In a three-stage centrifugal pump for clean water, a floating ring round each impeller's neck limits leakage from the rim back to the eye. This part holds that ring under a stainless floor.

Depths run from the floor toward the motor.
- Floor: 316, eye 32 mm; flat up to 46 mm across and beyond 89 mm. Two of three have 1.5 mm vents 46.5 mm above and below the axis, which must stay open.
- Ring: PTFE, 38 x 30.2 x 2.2 mm, shut in before the part is fixed. It needs about 0.3 mm of sideways float.
- Impeller: neck 30 mm across, reaching the floor's level; shroud face 4.4 mm deep.
- Neighbouring chamber: 108 mm outside, to be centred. Two end in a plain rim 1.1 mm deep, one in a flat flange of 96 mm bore, 0.8 mm deep.
- Clamp force: about 1.7 kN through the chamber walls.
- Water up to 80 °C.
- 60,000 a year.

The part has to cage a loose ring within the 4.4 mm over a turning impeller, and centre a chamber. One drawn sheet does this, and 60,000 a year pays for the press tools. I use 316, like the floor it is welded to.

The sheet is 0.8 mm thick, which fills the space over the flanged chamber. A pocket 2.4 mm deep gives the 2.2 mm ring 0.2 mm of end play. Its flat floor reaches a radius of 19.3 mm, so the ring can float 0.3 mm. The 32 mm eye clears the neck by 1 mm all round, and the pocket's underside clears the shroud by 1.2 mm.

The weld land starts at a radius of 43 mm, some 24 mm outside the PTFE, to keep the heat away from it. The vents are punched through this land.

A rim turned down to 5 mm deep centres the chamber with 0.25 mm of play all round. The plain chamber walls seat in its bend, where the clamp force is only 1,700 / (π x 108) = 5 N per mm.

CAD program (OpenSCAD, mm):

```openscad
// Neck plate.

$fn = 240;

THIN = 0.8;
CHAMBER_D = 108;
EYE_D = 32;
RIM_PLAY = 0.25;
NECK_RING = [38, 30.2, 2.2];
NECK_POCKET = 2.4;
VENT_D = 1.5;
VENT_R = 46.5;  // each stage vents at the top and drains at the bottom

BEND_STEPS = 16;
eps = 0.1;

function unit(v) = v / norm(v);
function left(v) = [-v[1], v[0]];

// Points of the bend at corner b, shifted to the left of the line by shift.
function bend_points(a, b, c, radius, shift) =
    let (
        u = unit(b - a),
        v = unit(c - b),
        angle = atan2(cross(u, v), u * v),
        turn = sign(angle),
        centre = b + unit(v - u) * radius / cos(angle / 2),
        start = atan2(u[1], u[0]) - 90 * turn,
        r = radius - turn * shift
    )
    [for (i = [0 : BEND_STEPS])
        let (t = start + angle * i / BEND_STEPS)
        centre + r * [cos(t), sin(t)]];

// One face of the sheet, from the first point of the line to the last.
function face_points(line, radius, shift) =
    let (n = len(line))
    concat(
        [line[0] + shift * left(unit(line[1] - line[0]))],
        [for (i = [1 : n - 2])
            each bend_points(line[i - 1], line[i], line[i + 1], radius, shift)],
        [line[n - 1] + shift * left(unit(line[n - 1] - line[n - 2]))]
    );

// The section of sheet bent along its middle line, with inside radius bend.
module strip(thickness, bend, line) {
    radius = bend + thickness / 2;
    upper = face_points(line, radius, thickness / 2);
    lower = face_points(line, radius, -thickness / 2);
    polygon(concat(upper, [for (i = [len(lower) - 1 : -1 : 0]) lower[i]]));
}

// Revolves a sheet section about z.
module pressed(thickness, bend, line) {
    rotate_extrude()
        strip(thickness, bend, line);
}

// z = 0 is the land that is welded under the floor, far from the neck ring;
// the motor lies toward -z, and the rim centres the chamber on that side.
module neck_plate_form() {
    m = THIN / 2;
    pocket = NECK_RING[0] / 2 + 0.7;
    rim = CHAMBER_D / 2 + RIM_PLAY + THIN / 2;
    pressed(THIN, THIN, [
        [EYE_D / 2, -NECK_POCKET - m],
        [pocket, -NECK_POCKET - m],
        [pocket + 1, -2 * THIN - m],
        [VENT_R - 6.5, -2 * THIN - m],
        [VENT_R - 3.5, -m],
        [rim, -m],
        [rim, -5]
    ]);
}

difference() {
    neck_plate_form();
    for (y = [-VENT_R, VENT_R])
        translate([0, y, -THIN - eps])
            cylinder(d = VENT_D, h = THIN + 2 * eps);
}
```
